A chain sprocket on a robot's shoulder axis must be held still against about 6 N m and 125 N of chain pull, upward with the arm upright and 44.5° forward of that at full reach, and this foot ties its support to the frame. The support is two upright 3 mm plates, 90 mm wide, with inner faces 50 mm apart fore and aft and 4.9 mm holes 42.5 mm below the axis, at 7, 32.4 and 83.2 mm from the sprocket end; a box between them ends 25 mm below the axis. Below, a 25 mm wide frame tube runs fore and aft with its top 55 mm under the axis and its middle 52.5 mm from the sprocket end and 70 mm from the sprocket, where two M5 screws come up 13 mm before and behind the axis; two feet a year, used indoors.

The plates stand 50 mm apart and there are 30 mm between frame tube and box. Stock 50 x 25 x 2 mm box section fills the first exactly and leaves 5 mm of the second, so the foot is a 90 mm length of 6061 tube, sawn and drilled in a jig.

Rivets through both side walls join it to the plates. The two screws take the 6 N m as 6 / 0.026 = 230 N up and down, and the pull, which tips the foot over the frame tube's edge, adds 125 x 82 / 12.5 / 2 = 410 N to each. With the arm upright that makes 640 N on the rear screw. At full reach the pull's forward 88 N, 55 mm above the frame tube, raises the 6 N m to 10.8 and the 230 N to 415 N, while its upward 89 N adds only 290 N: 705 N, which an M5 screw carries easily.

Once the frame is built, nobody can hold a nut inside the tube. The lower wall therefore has 6.4 mm holes for pressed-in M5 nuts, and the upper wall has 10.5 mm holes above them, through which the 8.7 mm nuts go in. The screws then clamp only the lower wall and can't crush the foot.

The part in CadQuery (millimetres):

```python
"""Anchor foot, from its sprocket end at x = 0 toward -x; y = 0 is under the sprocket's axis, and z = 0 is 42.5 mm below it.
KEEL_X, SHOULDER, ANCHOR_END and ANCHOR_BOLTS are places in the whole robot."""

import cadquery as cq

INCH = 25.4
RIVET_HOLE = 4.9
ACCESS_HOLE = 10.5
TUBE_WALL = 2
SMALL_TUBE, BIG_TUBE, TUBE_CORNER = 25, 50, 0.5
KEEL_X = 69.5
SHOULDER = (-72, 130)  # y, z
HUB_SCREW_IN = 7
ANCHOR_END = 122
ANCHOR_L = 90
GRID = [HUB_SCREW_IN + k * INCH for k in range(4)]  # rivet columns, from the sprocket end
ANCHOR_BOLTS = [(KEEL_X, SHOULDER[0] + y) for y in (-13, 13)]


def box_tube(width, height, start, end, wall=TUBE_WALL):
    """Along x: width is along y, height along z."""
    section = cq.Workplane("YZ", origin=(start, 0, 0))
    bore = section.rect(width - 2 * wall, height - 2 * wall).extrude(end - start)
    return section.rect(width, height).extrude(end - start).edges("|X").fillet(TUBE_CORNER).cut(bore)


SHEET_NUTS = {3: (4.2, 6.3, 1.5), 4: (5.4, 7.9, 2), 5: (6.4, 8.7, 2)}  # shank, body, height
ANCHOR_FOOT_RIVETS = [-GRID[k] for k in (0, 1, 3)]

bolts = [(x - ANCHOR_END, y - SHOULDER[0]) for x, y in ANCHOR_BOLTS]
rivet_holes = (
    cq.Workplane("XZ")
    .pushPoints([(x, 0) for x in ANCHOR_FOOT_RIVETS])
    .circle(RIVET_HOLE / 2)
    .extrude(BIG_TUBE, both=True)
)
nut_holes = cq.Workplane("XY").pushPoints(bolts).circle(SHEET_NUTS[5][0] / 2).extrude(SMALL_TUBE, both=True)
access_holes = (
    cq.Workplane("XY", origin=(0, 0, SMALL_TUBE / 2))
    .pushPoints(bolts)
    .circle(ACCESS_HOLE / 2)
    .extrude(-(TUBE_WALL + 1))
)

result = box_tube(BIG_TUBE, SMALL_TUBE, -ANCHOR_L, 0).cut(rivet_holes).cut(nut_holes).cut(access_holes)
```
